Design the left side of the control column on a bench instrument's front cover, which slides onto the frame from the front. Taking x from the housing's rear face and z from the bench, it meets the rear cover along an arc of radius 667 about (-320, 168) with a 0.4 mm gap, and the column's front skin along a curve of radius 800 about (-314, 169), which turns with radius 47 into a roof rising at 19° from (0, 451.5) and with radius 22 into the underside at z 24. The frame's base plate has its underside at z 25.5, a foot with an 18 mm neck, 2.5 mm high and 30 mm wide below it, stands at x 428, 20 mm inboard of the outer face, and a countersunk post touches the inner face with an M4 thread at (340, 306), whose screw must end flush; a reader bracket of 78 x 52 mm is stuck on at (417, 80). Yearly need: 300.

One sheet of 1.5 mm steel does this, laser-cut to the side view and bent once, then welded to the front skin and powder-coated with it.

Along the bottom a 10 mm hem turns in under the base plate and holds the cover down. Its edge misses the foot's neck by 1 mm, so the cover slides on with the feet fitted. The hem stops at x 446, ahead of which the front skin closes the underside. A slot 2 mm wide relieves the sheet there, so that the bend does not tear it. At its rear end the hem, which reaches up to z 30, starts at x 333, just ahead of the arc at that height, so the seam keeps its 0.4 mm. Started at 332.73, it would stand 0.25 mm proud of the arc just below z 30 and leave only 0.16 mm to the rear cover.

An M4 countersunk head is 2.5 mm high, more than the sheet. The hole is therefore 7 mm, opened to 9 mm at the outside: the head bears on the cone and its lower part sinks into the post. The screw sits 7 mm from the seam, where it keeps the edge from standing off. The face is otherwise flat, which suits the bracket.

The part in FreeCAD (millimetres):

```python
"""Column side."""

import FreeCAD as App
import Part
from FreeCAD import Vector
from math import cos, radians, sin, sqrt, tan

Y = Vector(0, 1, 0)
EDGE_BREAK = 0.25  # on the cut edges that a hand meets
SHEET, BEND, GAP = 1.5, 3, 0.4  # BEND is the outer radius
HALF, FLOOR, REAR_TOP, ROOF = 255, 24, 451.5, 19
FRONT_C, FRONT_R, FRONT_ARC = Vector(-314, 0, 169), 800, (27.8, -8.8)
NOSE_R, CHIN_R, CHIN_END = 47, 22, 448
SEAM_C, SEAM_R = Vector(-320, 0, 168), 667
HEM, HEM_BACK = 10, 333  # HEM_BACK keeps the hem ahead of the seam's arc up to the hem's top at z 30
SEAM_SCREW = 340, 306


def way(angle):
    return Vector(cos(radians(angle)), 0, sin(radians(angle)))


def meet(p, a, q, b):
    """Where the line through p at angle a meets the line through q at angle b."""
    return p + way(a) * ((q - p).cross(way(b)).y / way(a).cross(way(b)).y)


def arc_x(z, centre, r):
    return centre.x + sqrt(r * r - (z - centre.z) ** 2)


EAVE = Vector(0, 0, REAR_TOP)
UNDER_EAVE = EAVE + way(ROOF - 90) * BEND
SEAM_ALONG = (SEAM_C - UNDER_EAVE).dot(way(ROOF)) + sqrt(SEAM_R**2 - (SEAM_C - UNDER_EAVE).dot(way(ROOF + 90)) ** 2)


def countersunk(x, y, z):
    """Seat for an M4 countersunk head that ends flush at y."""
    return Part.makeCone(4.5, 2, 2.5, Vector(x, y, z), Y)


def rounded(p, a, b, r):
    """Three points of the arc that turns left at the corner p, from angle a to angle b."""
    start = p - way(a) * (r * tan(radians(b - a) / 2))
    centre = start + way(a + 90) * r
    return start, centre + way((a + b) / 2 - 90) * r, centre + way(b - 90) * r


def profile(pieces):
    """The face within points (p,) and arcs (start, middle, end), joined by straight lines."""
    edges = []
    for piece, following in zip(pieces, pieces[1:] + pieces[:1]):
        if len(piece) == 3:
            edges.append(Part.Arc(*piece).toShape())
        edges.append(Part.LineSegment(piece[-1], following[0]).toShape())
    return Part.Face(Part.Wire(edges))


FRONT_LOW = FRONT_C + way(FRONT_ARC[1]) * FRONT_R
FRONT_HIGH = FRONT_C + way(FRONT_ARC[0]) * FRONT_R
NOSE = meet(EAVE, ROOF, FRONT_HIGH, FRONT_ARC[0] + 90)
CHIN = meet(FRONT_LOW, FRONT_ARC[1] + 90, Vector(0, 0, FLOOR), 0)


def outline():
    """The side view of what lies before the seam."""
    r = SEAM_R + GAP
    along = SEAM_ALONG + GAP
    u = (UNDER_EAVE - SEAM_C).dot(way(ROOF)) + along
    seam_top = SEAM_C + way(ROOF) * u + way(ROOF + 90) * sqrt(r * r - u * u)
    seam_low = Vector(arc_x(FLOOR + BEND, SEAM_C, r), 0, FLOOR + BEND)
    return profile([
        (Vector(CHIN_END - 2, 0, FLOOR + BEND),),
        (Vector(CHIN_END - 2, 0, FLOOR + 4), Vector(CHIN_END - 1, 0, FLOOR + 5), Vector(CHIN_END, 0, FLOOR + 4)),
        (Vector(CHIN_END, 0, FLOOR),),
        rounded(CHIN, 0, FRONT_ARC[1] + 90, CHIN_R),
        (FRONT_LOW, FRONT_C + way(sum(FRONT_ARC) / 2) * FRONT_R, FRONT_HIGH),
        rounded(NOSE, FRONT_ARC[0] + 90, ROOF + 180, NOSE_R),
        (EAVE + way(ROOF) * along,),
        (seam_top, SEAM_C + Vector(r, 0, 0), seam_low),
    ])


def hem(xs):
    """The flange that a side turns in under the base, outside the feet."""
    x, tip = xs[0], HEM - HALF
    centre = Vector(x, BEND - HALF, FLOOR + BEND)
    out = Vector(0, -sqrt(0.5), -sqrt(0.5))
    down = Vector(0, 0, -1)
    inner = BEND - SHEET
    section = profile([
        (Vector(x, -HALF, FLOOR + 2 * BEND),),
        (centre - Y * BEND, centre + out * BEND, centre + down * BEND),
        (Vector(x, tip, FLOOR),),
        (Vector(x, tip, FLOOR + SHEET),),
        (centre + down * inner, centre + out * inner, centre - Y * inner),
        (Vector(x, SHEET - HALF, FLOOR + 2 * BEND),),
    ])
    return section.extrude(Vector(xs[1] - xs[0], 0, 0))


def front_side():
    """A side of the front cover, with a relief where its flange ends."""
    panel = outline().extrude(Y * SHEET)
    panel.translate(Vector(0, -HALF, 0))
    panel = panel.fuse(hem((HEM_BACK, CHIN_END - 2))).removeSplitter()
    x, z = SEAM_SCREW
    panel = panel.cut(Part.makeCylinder(7 / 2, SHEET, Vector(x, -HALF, z), Y))
    return panel.cut(countersunk(x, -HALF, z))


sheet = front_side()

# the long rims of the side and the tip of its flange, without the bend lines
rims = [
    e for e in sheet.Edges
    if e.Length > 35
    and (e.CenterOfMass.z > FLOOR + 2 * BEND or abs(e.CenterOfMass.y - (HEM - HALF)) < 0.01)
]

result = sheet.makeChamfer(EDGE_BREAK, rims)
Part.show(result)
```
